- Job: floor of a two-bay cabinet. It joins three uprights and passes their load to the feet.
- Datum: cabinet centre line (x) and front edge (y).
- Uprights: 16 thick, 390 deep, centred at x = −491, 0 and 491. Each lower end has connector-bolt bores at y = 56 and 312 and 8 mm dowel bores, 20 deep, at y = 88 and 280. The bolts have an 11 mm long, 6.3 mm thread; the dowels are 30 long.
- Right bay: a 3 mm back panel centred on y = 368 reaches 4.5 below the floor surface.
- Six feet, 52 across, each with one 4 mm screw: x = ±466 at y = 33 and 357; x = 0 at y = 120 and 357.
- Load: 150 N of binders spread over the right bay.
- Dry room; 10,000 a year.

The uprights set the outline: 998 × 390, flush with their outer faces. I use 16 mm MDF, cut and bored on a CNC router and lacquered, with its edges rounded by 1 mm. Between feet 466 apart, 150 N spread over the bay bends it by about 0.5 mm at a modulus of 3,000 MPa, so it needs no rib.

Each upright gets two 5 mm bores, 12 deep, for the bolt threads and two 8 mm bores, 11 deep, for the dowels. With 20 in the upright, a 30 mm dowel then has 1 mm to spare.

The back's groove is 3.5 wide and 5 deep. It runs only from the middle upright to the right one, so the left bay's floor stays plain. The feet get 2.5 mm pilots 13 deep, which leaves 3 mm of board above them.

The model, in FreeCAD:

```python
"""Bottom."""

import FreeCAD as App
import Part
from FreeCAD import Vector

BOARD = 16
EDGE_R = 1
GROOVE_W = 3.5
GROOVE_DEEP = 5
BAY_W = 475
DEPTH = 390
WIDTH = 2 * BAY_W + 3 * BOARD
SIDE_X = BAY_W + BOARD
BACK_Y = 368
GLIDE_INSET = 33
MID_GLIDE_Y = 120  # two more glides carry the divider, the front one set back
GRID, SYSTEM_D = 32, 5
ROWS = (56, 312)
DOWEL_ROWS = (ROWS[0] + GRID, ROWS[1] - GRID)
BOLT_THREAD = 11
DOWEL = (8, 11)  # diameter, depth in the face
PILOT_D, PILOT_DEEP = 2.5, 13  # for the feet's 4 mm screws

GLIDE_SEATS = [(s * (WIDTH / 2 - GLIDE_INSET), y) for s in (-1, 0, 1)
               for y in (GLIDE_INSET if s else MID_GLIDE_Y, DEPTH - GLIDE_INSET)]


def seats(rows):
    return [(x, y) for x in (-SIDE_X, 0, SIDE_X) for y in rows]


def drills(points, diameter, depth, z):
    return [Part.makeCylinder(diameter / 2, depth, Vector(x, y, z)) for x, y in points]


board = Part.makeBox(WIDTH, DEPTH, BOARD, Vector(-WIDTH / 2, 0, 0))
level_edges = [e for e in board.Edges
               if abs(e.Vertexes[0].Z - e.Vertexes[1].Z) < 0.001]
board = board.makeFillet(EDGE_R, level_edges)

bolt_deep = BOLT_THREAD + 1
cutters = drills(seats(ROWS), SYSTEM_D, bolt_deep, BOARD - bolt_deep)
cutters += drills(seats(DOWEL_ROWS), DOWEL[0], DOWEL[1], BOARD - DOWEL[1])

# round-ended groove from the divider to the right side
r = GROOVE_W / 2
front_left = Vector(0, BACK_Y - r, BOARD)
front_right = Vector(SIDE_X, BACK_Y - r, BOARD)
back_right = Vector(SIDE_X, BACK_Y + r, BOARD)
back_left = Vector(0, BACK_Y + r, BOARD)
outline = Part.Wire([
    Part.LineSegment(front_left, front_right).toShape(),
    Part.Arc(front_right, Vector(SIDE_X + r, BACK_Y, BOARD), back_right).toShape(),
    Part.LineSegment(back_right, back_left).toShape(),
    Part.Arc(back_left, Vector(-r, BACK_Y, BOARD), front_left).toShape(),
])
cutters.append(Part.Face(outline).extrude(Vector(0, 0, -GROOVE_DEEP)))

cutters += drills(GLIDE_SEATS, PILOT_D, PILOT_DEEP, 0)

result = board.cut(cutters)
Part.show(result)
```
